This part joins a mower's blade disc to its motor and sets the height of the blades. The motor shaft points down, 8 mm in diameter below a 10 mm shoulder; counted down from that shoulder, a flat 0.7 mm deep runs from 0.5 to 8.5 mm and the shaft ends at 16.5 mm. The disc's upper face must lie at 15 mm, and the disc is 3 mm thick, with a 16.1 mm bore and three 4.5 mm holes on a 15 mm radius. It turns at 3,000 rpm with up to 0.47 N m, sees a rotating pull of 18 N if a blade is lost, and gets wet with grass sap; from 2.2 to 5.2 mm below the shoulder it passes an opening of 23.5 mm radius. We need 20,000 a year.

Run-out here shakes the whole mower, so the bore and the disc's seat should be true to each other. I turn the hub from 6061-T6 bar, whose own oxide skin stands up to the sap.

It is 18 mm long and bored 8 mm right through. Its top face stops on the shaft's shoulder, so the blade height comes from one turned length and needs no shim. A spigot 16 mm across and 3 mm long centres the disc. Above it, a 42 mm flange, 6 mm thick, backs the disc and gives three M4 threads their full depth.

The body above is 20 mm across. One M4 set screw enters it 4.5 mm below the shoulder and bears on the flat. The flat lies 3.3 mm from the axis, where 0.47 N m is about 140 N on the screw. The flat is closed at its lower end, so a screw that has only lost its grip still keeps the disc from falling off. Once it has backed out by 0.7 mm, which is one turn, it no longer does, so it goes in with thread lock.

The model, in CadQuery:

```python
"""Disc hub. z points up along the motor shaft, whose shoulder is at z = 89.5."""

import math
import cadquery as cq


def polar(r, angle):
    return r * math.cos(math.radians(angle)), r * math.sin(math.radians(angle))


DISC_Z = 71.5
HUB_Z, SET_SCREW_Z = (DISC_Z, DISC_Z + 3, 80.5, 89.5), 85
DISC_SCREWS = [polar(15, 60 + 120 * k) for k in range(3)]
HUB_SPIGOT = 16
HUB_FLANGE = 42
HUB_BODY = 20
MOTOR_SHAFT = 8


def make_disc_hub():
    low, face, back, top = HUB_Z
    hub = (
        cq.Workplane("XZ")
        .polyline([
            (0, low),
            (HUB_SPIGOT / 2 - 0.5, low),
            (HUB_SPIGOT / 2, low + 0.5),
            (HUB_SPIGOT / 2, face),
            (HUB_FLANGE / 2, face),
            (HUB_FLANGE / 2, back),
            (HUB_BODY / 2, back),
            (HUB_BODY / 2, top - 0.5),
            (HUB_BODY / 2 - 0.5, top),
            (0, top),
        ])
        .close()
        .revolve(360, (0, 0, 0), (0, 1, 0))
    )
    shaft = cq.Workplane("XY").workplane(offset=low).circle(MOTOR_SHAFT / 2).extrude(top - low)
    set_screw = cq.Workplane("YZ").center(0, SET_SCREW_Z).circle(4 / 2).extrude(HUB_BODY)
    disc_screws = cq.Workplane("XY").workplane(offset=face).pushPoints(DISC_SCREWS).circle(4 / 2).extrude(back - face)
    return hub.cut(shaft).cut(set_screw).cut(disc_screws)


result = make_disc_hub()
```
